One end of a carton gripper's frame carries the fixed jaw outside, and the clamp cylinder and two guide rods inside. Everything is measured from the cylinder's axis.

- Frame: a sheet hood 150 mm high outside, centred on the axis, reaching from 40 mm in front to 160 mm behind. Its outer corners have a 6 mm radius, and this part closes its end.
- Jaw: 6 mm thick, lying flat on the outer face, held by four M8 x 16 screws with 1.6 mm washers on a 50 mm square. It reaches 110 mm behind, and has 27 mm holes round the heads of the guide rods' screws.
- Cylinder: four M8 threads 17 mm deep, 26.9 mm in front, behind, above and below. M8 x 25 screws enter from the jaw's side and must not lift the jaw.
- Guide rods: 25 mm, 82 mm behind, 36 mm above and below. Each has an M10 thread in its end and needs exact location.
- Worst load: 1,275 N on the jaw, 325 mm in front, pulling it off the plate.
- Quantity: 60 per year.

The jaw pries with 1,275 × 0.325 = 414 N m. If this plate took all of it alone, a section 150 x 10 mm would see 166 MPa before allowing for holes. That is why it is S355, and 10 mm thick. The welded hood takes part of the load.

Ten millimetres also suits the screws. An M8 x 16 jaw screw gets 8.4 mm of thread without reaching the inside. The cylinder's screws are countersunk, so the jaw lies flat over them, and 15 mm of each reaches the cylinder.

The guide rods sit in 25 mm seats, 3 mm deep, in the inner face. The seats locate them, and an 11 mm hole behind each lets an M10 screw draw the rod home from outside.

The outline is laser-cut to the hood's, 200 x 150 mm with 6 mm corners. Threads, countersinks and seats are milled before the plate is welded in.

CAD program (CadQuery, mm):

```python
"""Near plate. The jaw lies on its top face. x runs to the back and y up; the cylinder's axis is at x = 20, y = 0."""

import math
import cadquery as cq

CLEAR = {3: 3.4, 4: 4.5, 5: 5.5, 6: 6.6, 8: 9, 10: 11, 12: 13.5, 16: 18}  # ISO 273 medium, except M16
COUNTERSINK = {5: 11.2, 8: 17.92}  # ISO 10642 heads
LEAD_IN = 1
CLAMP_SQUARE = 38
FRAME_FRONT, FRAME_BACK, FRAME_H, END_T = -20, 180, 150, 10
HOOD_T = 3
JAW_SCREWS_X = 20
JAW_SCREWS = 50
ROD_X, ROD_PITCH = 102, 72
ROD_D = 25
ROD_SEAT = 3


def polar(radius, angle, z=0):
    return (radius * math.cos(math.radians(angle)), radius * math.sin(math.radians(angle)), z)


def ring_of(circle, count, start=0):
    return [polar(circle / 2, start + 360 * k / count)[:2] for k in range(count)]


def grid_of(dx, dy, x=0, y=0):
    return [(x + i * dx / 2, y + j * dy / 2) for i in (-1, 1) for j in (-1, 1)]


RODS = [(ROD_X, s * ROD_PITCH / 2) for s in (-1, 1)]
JAW_HOLES = grid_of(JAW_SCREWS, JAW_SCREWS, JAW_SCREWS_X)
CLAMP_HOLES = [(JAW_SCREWS_X + x, y) for x, y in ring_of(CLAMP_SQUARE * math.sqrt(2), 4)]


result = (
    cq.Workplane("XY", origin=(FRAME_FRONT, 0, 0))
    .box(FRAME_BACK - FRAME_FRONT, FRAME_H, END_T, centered=(False, True, False))
    .edges("|Z")
    .fillet(2 * HOOD_T)
    .faces(">Z")
    .workplane(origin=(0, 0, 0))
    .pushPoints(JAW_HOLES)
    .hole(8)
    .faces(">Z")
    .workplane(origin=(0, 0, 0))
    .pushPoints(CLAMP_HOLES)
    .cskHole(CLEAR[8], COUNTERSINK[8], 90)
    .faces("<Z")
    .workplane(origin=(0, 0, 0))
    .pushPoints(RODS)
    .cboreHole(CLEAR[10], ROD_D, ROD_SEAT)
    .faces("<Z")
    .edges(cq.selectors.RadiusNthSelector(-1))
    .chamfer(LEAD_IN / 2)
)
```
